Inside the well of a mower clutch's belt pulley, this part holds the bearing on which the pulley runs. Heights are from the pulley's floor, on which it stands.
- Bearing: 47 mm outside, 12 mm wide, from 20.3 to 32.3 mm high. It enters from the floor's side, through a 50 mm hole, and must not creep out. Its outer ring is 41 mm inside, with a seal within that.
- Belt pull: 1,500 N sideways, at 29.6 mm.
- Above 35.2 mm a spanner head, 40.5 mm across, turns relative to the part.
- The floor is flat out to 41.1 mm radius, where a corner begins. Three 5 mm rivets pass through it at 35.5 mm radius, 120° apart, and also hold drive springs.
- Hosing and wet grass.
- Quantity: 60,000 a year.

The bearing has to sit 20 mm above the floor that carries it, almost in line with the belt. A drawn cup with a flange bridges that height in one piece of sheet steel. The flange is 82 mm across, so it ends just before the floor's corner, and is spot welded as well as riveted.

At the floor the belt's pull makes 1,500 x 0.0296 = 44 N m. That bends the thinnest wall, 48 mm inside and 52.6 outside, to only about 10 MPa. The 3.04 mm sheet thus has metal to spare for boring and staking.

The seat is bored to 46.98 mm for a press fit, and the bore also removes the drawn corner, so the ring lies flat against the lip. The lip's 43.5 mm hole clears the seal, and the spanner head by 1.5 mm all round.

Below the seat the bore opens to 48 mm, which lets the bearing in freely and leaves a ledge. Six lugs are staked from that ledge behind the ring. The seat is masked when the cup is painted.

The model, in OpenSCAD:

```openscad
// Bearing cup. The pulley's floor, on which it stands, is at z = cup_z, 52.28 mm above the origin.

$fn = 180;
eps = 0.01;

bearing_d = 47;
bearing_w = 12;
press = 0.02;
stake_w = 5;
springs = 3;  // in tension when the engine turns anticlockwise, seen from the pulley
spring_angle = 208;
spring_span = 92;
pulley_rivet_r = 35.5;
rivet_hole = 5.2;
pulley_t = 2.28;
pulley_z = 50;
cup_top = 87.5;
cup_t = 3.04;
cup_drawn_r = 23.25;
cup_flange_r = 41;
cup_hole = 43.5;
cup_z = pulley_z + pulley_t;
seat_z = 84.6;
cup_stakes = 6;
cup_lug = 0.6;
cup_ledge = 2.2;
cup_relief = 48;
pulley_bearing_z = seat_z - bearing_w;

cup_bends = [1.5, cup_t + 2];  // inside the top, under the flange
lug_z = pulley_bearing_z - 1;
ledge_z = pulley_bearing_z - cup_ledge;
staked = true;

function arc(centre, r, from, to, steps = 24) =
    [for (i = [0 : steps])
        let (a = from + (to - from) * i / steps)
        centre + r * [cos(a), sin(a)]];

// The cut through the bent sheet.
module section() {
    top_bend = [cup_drawn_r - cup_bends[0], cup_top - cup_t - cup_bends[0]];
    flange_bend = [cup_drawn_r + cup_bends[1], cup_z + cup_bends[1]];
    polygon(concat(
        [[cup_hole / 2 - 3, cup_top - cup_t]],
        arc(top_bend, cup_bends[0], 90, 0),
        arc(flange_bend, cup_bends[1], 180, 270),
        [[cup_flange_r, cup_z], [cup_flange_r, cup_z + cup_t]],
        arc(flange_bend, cup_bends[1] - cup_t, 270, 180),
        arc(top_bend, cup_bends[0] + cup_t, 0, 90),
        [[cup_hole / 2 - 3, cup_top]]
    ));
}

// Blocks astride the bearing's bore, one at each stake.
module stakes(z, h) {
    for (i = [0 : cup_stakes - 1])
        rotate(i * 360 / cup_stakes)
            translate([(bearing_d - press) / 2 - cup_lug, -stake_w / 2, z])
                cube([2 * cup_lug, stake_w, h]);
}

module cup() {
    difference() {
        rotate_extrude() section();
        cylinder(d = cup_hole, h = cup_top + eps);
        cylinder(d = bearing_d - press, h = seat_z);
        cylinder(d = cup_relief, h = ledge_z);  // leads to the seat
        for (i = [0 : springs - 1])
            rotate(spring_angle - spring_span + i * 360 / springs)
                translate([pulley_rivet_r, 0, 0])
                    cylinder(d = rivet_hole, h = cup_top);
        if (staked)
            stakes(ledge_z, lug_z - ledge_z);
    }
    if (staked)
        stakes(lug_z, 1);  // lugs behind the bearing
}

cup();
```
